We need the piece that ties four arm roots together in the middle of a racing quadcopter. Datum: frame centre, on the arms' top faces, y toward the tail.

- The roots meet below you on the centre lines.
- M3 screws come up from below at (±10, −30), (±10, −10) and (±10, 30). Only their heads can be reached with a key, and your piece must hold them. The front four carry on upward as studs for the circuit boards.
- 5 mm posts stand on the arms at (±15, 12).
- The side walls' inner faces are at x = ±17.5.
- A capacitor, 8 mm across, is glued on top along the centre line from y = 5 to 20.
- 8 N up or down at a motor, 105 mm outside an arm's outer screws and 16 mm beyond them to the inner one, puts up to 52 N on an inner screw.

Dry outdoor use. 300 a year.

One plate over all four roots lets each arm brace the others. It is routed from 2.5 mm phenolic laminate, which also insulates the boards' underside and the capacitor.

The screws turn from below only, so the threads must be captive. Six holes of 4.2 mm take M3 press nuts with a 6.3 mm flange. At 52 N the flange bears on 17 mm² of laminate, so 3 MPa.

The plate is 30 mm wide and 70 mm long, which leaves 2.9 mm of laminate outside the end holes and 2.5 mm to the side walls. Between y = −1 and 19 it narrows to 19 mm. That passes the two posts with 3 mm to spare and still carries the 8 mm capacitor. All outside corners are rounded by 3 or 4 mm.

The part in CadQuery (millimetres):

```python
"""Clamp plate. Ties the four arm roots together and carries the press nuts"""

import cadquery as cq

SIDES = (1, -1)
CLAMP_T = 2.5
PRESS_NUT_HOLE = 4.2
STACK_Y, STACK_PITCH = -20, 20  # 20 x 20 M3 board stack
STACK_HOLES = [(sx * STACK_PITCH / 2, STACK_Y + sy * STACK_PITCH / 2) for sx in SIDES for sy in SIDES]
ROOT_BOLTS = [(sx * STACK_PITCH / 2, STACK_PITCH / 2 - STACK_Y) for sx in SIDES]


def flipped(corners):
    return [(-x, y) for x, y in reversed(corners)]


def both_sides(half):
    return half + flipped(half)


plate = (
    cq.Workplane("XY")
    .polyline(both_sides([(15, -35), (15, -6), (9.5, -1), (9.5, 19), (15, 24), (15, 35)]))
    .close()
    .extrude(CLAMP_T)
    .edges("|Z and (not (<Y or >Y))")
    .fillet(3)
    .edges("|Z and (<Y or >Y)")
    .fillet(4)
    .faces(">Z")
    .workplane(origin=(0, 0, 0))
    .pushPoints(STACK_HOLES + ROOT_BOLTS)
    .hole(PRESS_NUT_HOLE)
)

result = plate
```
